- Holds a small die wheel on the jaw of dental punch pliers, and is the axle that the wheel turns on.
- Heights from the jaw face: the wheel is 2.7 mm thick around its 5 mm bore. Above that is a recess 7.6 mm wide, up to the wheel's top at 3.5 mm.
- The wheel must turn freely by finger when everything is tight, and float sideways by 0.1 to 0.2 mm in all.
- The jaw is 5.9 mm deep here, and its hole is made to suit. Nothing may stand out of its back.
- A ball's bore opens in the jaw face 2.95 mm from the axis and must stay clear.
- A punch comes down beside it; its near edge is 5.75 mm from the axis.
- Load: the ball lifts the wheel with up to about 4 N. Cutting forces bypass this piece.
- The dentist undoes it from the mouth side to clean or change the wheel.
- Steam at 134 °C. 4,000 a year.

To be tight and leave the wheel free at once, the screw needs a shoulder that bottoms on the jaw. The shoulder is 2.8 mm long, 0.1 mm more than the wheel is thick there. Its diameter of 4.85 mm gives 0.15 mm of float and stays 0.5 mm clear of the ball's bore.

Below it, an M3 thread reaches 5.5 mm into the jaw and ends short of the back. A 1 mm relief behind the shoulder lets the thread run out, so the shoulder can seat squarely.

The head is 7 mm wide. It fits the recess with 0.3 mm all round, and the punch passes 2.25 mm away. The domed top stands 1.1 mm above the wheel and leaves height for a slot 0.9 mm deep.

I turn it from 303 stainless, which cuts cleanly and is strong enough for a 4 N lift. Shoulder and thread are cut in one chucking, so they run true.

The part in CadQuery (millimetres):

```python
"""Wheel screw. The shoulder, which is tightened onto the jaw and leaves the wheel free, is at z = 0. Undone, it frees wheel and detent."""

import math

import cadquery as cq

WHEEL_T = 3.5
AXLE_D, AXLE_PLAY, END_PLAY = 5, 0.15, 0.1  # the wheel floats a little, so that the punch's conical point centres the die hole that it enters
RECESS_DEPTH = 0.8
WHEEL_SCREW_M, WHEEL_SCREW_PITCH, WHEEL_SCREW_ROOT, WHEEL_SCREW_L = 3, 0.5, 2.3, 5.5  # ISO M3
WHEEL_HEAD_D, WHEEL_HEAD_RIM, WHEEL_HEAD_H = 7, 0.8, 1.8
AXLE_L = WHEEL_T - RECESS_DEPTH + END_PLAY
DRIVE_W = 1
WHEEL_DRIVE_DEPTH = 0.9
WHEEL_RELIEF = 2 * WHEEL_SCREW_PITCH

r, root, axle = WHEEL_SCREW_M / 2, WHEEL_SCREW_ROOT / 2, (AXLE_D - AXLE_PLAY) / 2
rim, top = (WHEEL_HEAD_D / 2, AXLE_L + WHEEL_HEAD_RIM), (0, AXLE_L + WHEEL_HEAD_H)

# the domed head is a sphere centred on the axis
dome_h = top[1] - rim[1]
dome_r = (rim[0] ** 2 + dome_h ** 2) / (2 * dome_h)
dome_mid = (rim[0] / 2, top[1] - dome_r + math.sqrt(dome_r ** 2 - (rim[0] / 2) ** 2))

screw = (
    cq.Workplane("XZ")
    .polyline([top, (0, -WHEEL_SCREW_L), (root, -WHEEL_SCREW_L), (r, r - root - WHEEL_SCREW_L), (r, -WHEEL_RELIEF),
               (root, -WHEEL_RELIEF), (root, 0), (axle, 0), (axle, AXLE_L), (WHEEL_HEAD_D / 2, AXLE_L), rim])
    .threePointArc(dome_mid, top)
    .close()
    .revolve(360, (0, 0, 0), (0, 1, 0))
)
drive = (
    cq.Workplane("XY", origin=(0, 0, top[1] - WHEEL_DRIVE_DEPTH))
    .box(DRIVE_W, WHEEL_HEAD_D, WHEEL_DRIVE_DEPTH, centered=(True, True, False))
)

result = screw.cut(drive)
```
